This part holds the fixed half of an optical encoder at the rear of a servo motor. The datum is the end face of the bearing housing, and heights run to the rear.

- Bearing housing: bore 40.01 mm, three M3 screws on a 52 mm circle at 90, 210 and 330 degrees. A wave washer, 33 to 39.5 mm across, lies in the bore. It must be backed at 3 mm below the datum, against 146 N.
- Circuit board: 57 mm across, underside at 12.3. Three M2.5 screws at 30, 150 and 270 degrees and two 2.5 mm dowels at 60 and 240 degrees, all on a 50 mm circle.
- Glass disc: 38 mm across, from 9.9 to 10.9. Its hub is 14 mm across, and 24 mm above 8.4.
- LED: TO-18 can 5.3 mm high with a 5.5 mm rim, 16 mm from the axis at 180 degrees, shining up through the disc. Its leads go out to the board's rim.
- Cover: 62 mm inside.

The light must stay true to the shaft. 20,000 a year.

To keep the light true to the shaft, the base takes its centre from the bearing's own bore. A turned pilot of 39.95 mm enters it by 3 mm, and its end backs the wave washer, so no separate stop is needed.

Posts, ring and plate in one piece suit a die casting in A380. Pilot and underside are turned, then posts, holes and LED seat are milled in one set-up, which keeps the board square to the LED.

The plate is 59 mm across and 2.5 mm thick, with a 17 mm hole round the hub. Three posts are tapped for the board. Two more are reamed for its dowels, because screws in clearance holes would not place the sensor.

The LED's rim stands at 3.8 mm, so its top is at 9.1, 0.8 mm under the glass. A slot 4 mm wide leads its wires outward. A thin ring, 10.5 mm high, stands round the disc's edge and guards the glass.

The part in build123d (millimetres):

```python
"""Encoder base. Its turned pilot stands in the rear bearing's own bore and backs the wave washer; two dowels place the board."""

from math import cos, radians, sin, tan
from build123d import *

STOCK = 0.5
CORE_DRAFT = 3
PITCH = {2.5: 0.45, 3: 0.5, 4: 0.7, 5: 0.8, 6: 1}
CLEAR = {2.5: 2.7, 3: 3.4, 4: 4.5, 5: 5.5, 6: 6.6}
REAR_BEARING, REAR_BEARING_Z, WAVE_GAP = (17, 40, 12), 12.5, 1.5
TOWER_H = 29
PIN_BREAK = 0.3
DOWEL_GRIP = 0.02
BASE_D, BASE_T, BASE_HOLE, BASE_RECESS, BASE_CIRCLE, BASE_ANGLE = 59, 2.5, 17, 31, 52, 90
POST_D, POST_H, POST_CIRCLE, POST_ANGLE = 6, 12.3, 50, 30
BOARD_DOWEL = (2.5, 6)
BOARD_DOWEL_OUT = 2
BOARD_DOWEL_ANGLE = 60
SHROUD_D, SHROUD_T, SHROUD_H, GATE_FLAT = 44.6, 1.8, 10.5, 0.4
TRACK_R = 16
LAMP_SEAT_D, LAMP_SEAT, LAMP_BOSS_H, LAMP_SLOT, LAMP_FLOOR = 5.9, 3.8, 7, 4, 1.3


def polar(r, angle):
    return r * cos(radians(angle)), r * sin(radians(angle))


def circle_of(d, count, first=0):
    return [polar(d / 2, first + k * 360 / count) for k in range(count)]


def lean(height, angle):
    return height * tan(radians(angle))


BASE_SCREWS = circle_of(BASE_CIRCLE, 3, BASE_ANGLE)
POSTS = circle_of(POST_CIRCLE, 3, POST_ANGLE)
DOWEL_POSTS = circle_of(POST_CIRCLE, 2, BOARD_DOWEL_ANGLE)


def outline(corners, plane=Plane.XY):
    """A face through corners (x, y), or (x, y, radius) where they are rounded."""
    with BuildSketch(plane) as sketch:
        Polygon(*[c[:2] for c in corners], align=None)
        for radius in sorted({c[2] for c in corners if len(c) > 2}):
            spots = [Vector(c[:2]) for c in corners if c[2:] == (radius,)]
            fillet([v for v in sketch.vertices() if any((Vector(v) - s).length < 1e-4 for s in spots)], radius)
    return sketch.sketch


def section(corners):
    """Half a section (radius, z), to be revolved."""
    return outline(corners, Plane.XZ)


def drill_depth(d, thread):
    return thread + 2 * PITCH[d]


def tapped(d, thread):
    """A blind thread below z = 0, with the tap drill's run-out and point."""
    core, depth = (d - PITCH[d]) / 2, drill_depth(d, thread)
    with BuildPart() as hole:
        revolve(section([(0, 0), (d / 2, 0), (d / 2, -thread), (core, -thread), (core, -depth), (0, -depth - lean(core, 31))]), Axis.Z)
    return hole.part


def peg(d, z0, z1, draft=CORE_DRAFT):
    """A boss or core pin, d across at z0, that narrows toward z1."""
    with BuildPart() as pin:
        revolve(section([(0, z0), (d / 2, z0), (d / 2 - lean(abs(z1 - z0), draft), z1), (0, z1)]), Axis.Z)
    return pin.part


BEYOND = 100  # a radius outside every piece
POST_THREAD = 5.4


def top_plane(y, z):
    """A plane through (0, y, z) that faces +y."""
    return Plane((0, y, z), x_dir=(1, 0, 0), z_dir=(0, 1, 0))


WAVE_FLOOR = REAR_BEARING_Z + REAR_BEARING[2] + WAVE_GAP
BASE_PILOT_R, BASE_PILOT_L = REAR_BEARING[1] / 2 - 0.025, TOWER_H - WAVE_FLOOR
BASE_PILOT = [(BASE_PILOT_R - PIN_BREAK, -BASE_PILOT_L), (BASE_PILOT_R, PIN_BREAK - BASE_PILOT_L), (BASE_PILOT_R, 0)]
DOWEL_DEPTH, DOWEL_DRILL, DOWEL_DRILL_DEPTH = BOARD_DOWEL[1] - BOARD_DOWEL_OUT, BOARD_DOWEL[0] - 0.2, BOARD_DOWEL[1] - BOARD_DOWEL_OUT + 1


def cast_encoder_base():
    r, shroud, recess, tip = BASE_D / 2, SHROUD_D / 2, BASE_RECESS / 2, -BASE_PILOT_L - STOCK
    with BuildPart() as casting:
        revolve(section([(BASE_HOLE / 2, -STOCK), (recess, -STOCK, 0.8), (recess + 0.3, tip), (BASE_PILOT_R + 0.3, tip), (BASE_PILOT_R + STOCK, -STOCK), (r, -STOCK), (r - 0.15, BASE_T),
                         (shroud + 0.2, BASE_T, 0.5), (shroud - 0.2, SHROUD_H), (shroud - SHROUD_T + 0.1, SHROUD_H), (shroud - SHROUD_T - 0.4, BASE_T, 0.8),
                         (BASE_HOLE / 2 + 0.3, BASE_T)]), Axis.Z)
        split(bisect_by=top_plane(GATE_FLAT - r, 0), keep=Keep.TOP)
        with Locations(POSTS + DOWEL_POSTS):
            add(peg(POST_D + 1.4, 1, POST_H + STOCK, 2))
        with Locations((-TRACK_R, 0)):
            add(peg(LAMP_SEAT_D + 4.6, 1, LAMP_BOSS_H))
    return casting.part


reamed, drilled = (BOARD_DOWEL[0] - DOWEL_GRIP) / 2, DOWEL_DRILL / 2
with BuildPart() as base:
    add(cast_encoder_base())
    split(bisect_by=Plane.XY.offset(-BASE_PILOT_L), keep=Keep.TOP)
    revolve(section([*BASE_PILOT, (BEYOND, 0), (BEYOND, -BASE_PILOT_L)]), Axis.Z, mode=Mode.SUBTRACT)
    split(bisect_by=Plane.XY.offset(POST_H), keep=Keep.BOTTOM)
    # The lamp stands on its rim; its leads bend under it, into a slot that also takes its tab.
    with BuildSketch(Plane.XY.offset(LAMP_SEAT)):
        with Locations((-TRACK_R, 0)):
            Circle(LAMP_SEAT_D / 2)
    with BuildSketch(Plane.XY.offset(LAMP_FLOOR)):
        with Locations((-TRACK_R - BASE_D / 4, 0)):
            SlotCenterToCenter(BASE_D / 2, LAMP_SLOT)
    extrude(amount=POST_H, mode=Mode.SUBTRACT)
    with Locations(BASE_SCREWS):
        Hole(CLEAR[3] / 2)
    with Locations([(x, y, POST_H) for x, y in POSTS]):
        add(tapped(2.5, POST_THREAD), mode=Mode.SUBTRACT)
    seat = revolve(section([(0, 0), (reamed, 0), (reamed, -DOWEL_DEPTH), (drilled, -DOWEL_DEPTH), (drilled, -DOWEL_DRILL_DEPTH),
                            (0, -DOWEL_DRILL_DEPTH - lean(drilled, 31))]), Axis.Z, mode=Mode.PRIVATE)
    with Locations([(x, y, POST_H) for x, y in DOWEL_POSTS]):
        add(seat, mode=Mode.SUBTRACT)

result = base.part
```
